- End bone of a prosthetic ring finger. It carries a soft silicone fingertip and bends 0 to 102° at the middle joint.
- Datum: the joint's axis; z along the straight finger, palm toward −y.
- Joint pin: 3.2 mm, between two cheeks 11.9 mm apart.
- Coupling link: a 2 mm blade at mid-width, on a 2.5 mm shoulder screw with an M2 end, at y −6.5, z 6.5.
- Return spring round the joint pin: 8.7 mm outside, 6.5 mm wide, with 8 mm legs; one pushes on this part. The other stays with the cheeks: in the open finger it lies at x −2.9, y 4 and runs from z 0 down to −8.
- Fingertip: starts at y −1.6, z 9 and leans 16° to the palm. Its rim slopes 16° from square to the finger, higher on the palm side. It is 36 mm long and at least 14.6 mm wide, and must neither pull off nor turn.
- Load: 32 N on the pad, 23 mm up the tip. In the open finger this puts about 200 N on link screw and joint pin.
- 100 a year.

The part is small, with crossing slots and pockets, so it is sintered in PA12. Its pivot bores are reamed 0.04 mm over the pins' nominal size.

**Joint end.** The tongue is 10 mm wide, and 11.4 mm round the pin, where it stands 0.25 mm clear of each cheek. A 2.4 mm slot takes the link. A pocket 6.8 mm wide holds the spring, with a groove for its leg. That leaves 2.3 mm of wall on each side at the joint pin: 200 / (2 × 2.3 × 3.2) = 14 MPa, acceptable for a brief peak. A brass insert takes the M2 thread, which would strip in nylon after a few repairs. The pocket's front wall ends at z −2 over the full 6.8 mm, so that the joint bends freely to 102°, where the spring's other leg passes 0.6 mm below the wall. If the wall followed the tongue's round down to z −4, it would strike this leg from about 84° and overlap it by 1.1 mm at 102°.

**Tip end.** A round stem, 10.4 mm thick at its root and 7.6 mm at its end, follows the fingertip's lean. It stops 3.5 mm short of the tip and leaves about 2 mm of silicone at the waist, so the pad stays soft. The silicone is moulded on over primer and runs through two 3 mm cross holes. They lock it against both pull and twist.

The model, in CadQuery:

```python
"""Distal segment medium."""

import math
import cadquery as cq

NYLON_PLAY = 0.04  # added to a bore that is reamed in nylon
FIT = 0.2  # a free fit
FAR = 150
KNUCKLE_W = 11.4
SLOT_W = 2.4
MIDDLE_PIVOT = dict(d=3.2, grip=15.6, head=4.2, head_h=1.2, thread=2, depth=5)
LINK_EYE = (-6.5, 6.5)  # from the middle joint
LINK_EYE_R = 2.4
LINK_SCREW = dict(d=2.5, head=3.6, head_h=1.2, shank=5.8, thread=2, thread_l=3, relief=(1.5, 0.9), slot=(0.5, 0.6))
TONGUE_W, TONGUE_R, LUG_FRONT, LUG_ARCS = 10, 5.4, -9.7, [(-7.2, 6, 2.5), (-8.5, 0.4, -3)]
RIM, RIM_TILT, TIP_LEAN = (-1.6, 9), -16, 16  # the fingertip's rim, from the middle joint
TIP_LENGTH = {"short": 29.5, "medium": 36, "long": 41}  # from the rim
CORE_R, CORE_END_R, CORE_SHORT, CORE_KEY = 5.2, 3.8, 3.5, (9, 3)  # the key: the first hole's height, and its diameter
SPRING = dict(wire=0.7, r=4, coils=8, pitch=0.72, leg=8, preload=75)  # 16 to 37 N mm and 1190 MPa at most
SPRING_ROOM, SPRING_WALL_END, SPRING_FRONT_END = (6.8, 4.55), -1.2, -2  # width and radius; where the walls behind it and in front of it end
INSERT = (3, 3)


def turn(point, angle):
    """A point of a plane, turned about the origin."""
    c, s = math.cos(math.radians(angle)), math.sin(math.radians(angle))
    return (point[0] * c - point[1] * s, point[0] * s + point[1] * c)


def plus(a, b):
    return tuple(p + q for p, q in zip(a, b))


def heading(a, b):
    return math.degrees(math.atan2(b[1] - a[1], b[0] - a[0]))


def belt(*arcs):
    """The (y, z) outline of a taut belt that runs anticlockwise round circles (x, y, radius); a negative radius is a hollow."""
    runs = []
    for a, b in zip(arcs, arcs[1:] + arcs[:1]):
        way = heading(a, b) + math.degrees(math.asin(max(-1, min(1, (a[2] - b[2]) / math.dist(a[:2], b[:2])))))
        runs.append((plus(a[:2], turn((0, -a[2]), way)), plus(b[:2], turn((0, -b[2]), way))))
    outline = cq.Workplane("YZ").moveTo(*runs[0][0])
    for (start, end), following in zip(runs, runs[1:] + runs[:1]):
        if math.dist(start, end) > 1e-6:
            outline = outline.lineTo(*end)
        if math.dist(end, following[0]) > 1e-6:
            outline = outline.tangentArcPoint(following[0], relative=False)
    return outline.close()


def oblong(y0, y1, z0, z1, x0, x1=None):
    """A block from x0 to x1, or x0 wide about the middle."""
    x0, x1 = (-x0 / 2, x0 / 2) if x1 is None else (x0, x1)
    return cq.Workplane("XY").box(x1 - x0, y1 - y0, z1 - z0, centered=False).translate((x0, y0, z0))


def lean(body, angle=TIP_LEAN):
    """Tilts a body about the x axis."""
    return body.rotate((0, 0, 0), (1, 0, 0), angle)


def bore(x, d, depth):
    """A hole's tool at the link's eye, from x; a positive depth runs along +x."""
    return cq.Workplane("YZ", origin=(x, *LINK_EYE)).circle(d / 2).extrude(depth)


def distal_core(size):
    """The primed stem that a fingertip is moulded on. The silicone runs through its two cross holes, and can neither pull off nor turn"""
    end, (key_z, key_d) = TIP_LENGTH[size] - CORE_SHORT - CORE_END_R, CORE_KEY
    core = (
        cq.Workplane("XZ")
        .moveTo(0, end + CORE_END_R)
        .lineTo(0, -CORE_R)
        .lineTo(CORE_R, -CORE_R)
        .lineTo(CORE_R, key_z + key_d)
        .lineTo(CORE_END_R, end)
        .threePointArc((CORE_END_R * math.sqrt(0.5), end + CORE_END_R * math.sqrt(0.5)), (0, end + CORE_END_R))
        .close()
        .revolve(360, (0, 0), (0, 1))
    )
    holes = (
        cq.Workplane("YZ")
        .pushPoints([(0, key_z), (0, end - key_d)])
        .circle(key_d / 2)
        .extrude(2 * CORE_R, both=True)
    )
    return lean(core.cut(holes)).translate((0, *RIM))


def distal_tongue():
    return (
        belt((0, 0, TONGUE_R), (TONGUE_R, 2 * RIM[1], 0), (LUG_FRONT, 2 * RIM[1], 0), *LUG_ARCS)
        .extrude(TONGUE_W / 2, both=True)
        .faces("<X or >X")
        .edges("not >Z")
        .fillet(0.7)
    )


size = "medium"

s, (room_w, room_r) = LINK_SCREW, SPRING_ROOM
leg_y, leg_x = SPRING["r"] + SPRING["wire"] / 2, SPRING["coils"] * SPRING["pitch"] / 2

above_rim = lean(cq.Workplane("XY").box(FAR, FAR, FAR, centered=(True, True, False)), RIM_TILT).translate((0, *RIM))
knuckle = cq.Workplane("YZ").circle(TONGUE_R - 1).extrude(KNUCKLE_W / 2, both=True)

segment = (
    distal_tongue()
    .cut(above_rim)
    .union(knuckle)
    .union(distal_core(size).intersect(above_rim))
    .cut(cq.Workplane("YZ").circle((MIDDLE_PIVOT["d"] + NYLON_PLAY) / 2).extrude(FAR / 2, both=True))
    .cut(oblong(-FAR, LINK_EYE[0] + LINK_EYE_R + 0.8, -FAR, RIM[1] + 1, SLOT_W))
    .cut(oblong(-FAR, 0, -FAR, 2, SLOT_W))
    .cut(lean(oblong(-room_r, leg_y, -FAR, room_r, room_w).edges("|X").fillet(3)))  # the spring's room
    .cut(lean(oblong(0, FAR, -FAR, SPRING_WALL_END, room_w)))
    .cut(oblong(-FAR, 0, -FAR, SPRING_FRONT_END, room_w))  # lets the cheeks' leg of the spring pass in the bent finger
    .cut(lean(oblong(leg_y - 1.4, leg_y, 0, SPRING["leg"] + 0.5, leg_x - 1, room_w / 2)))
    .cut(bore(TONGUE_W / 2, s["head"] + FIT, -s["head_h"]))
    .cut(bore(TONGUE_W / 2, s["d"] + NYLON_PLAY, -TONGUE_W))
    .cut(bore(-TONGUE_W / 2, *INSERT))
)

result = segment
```
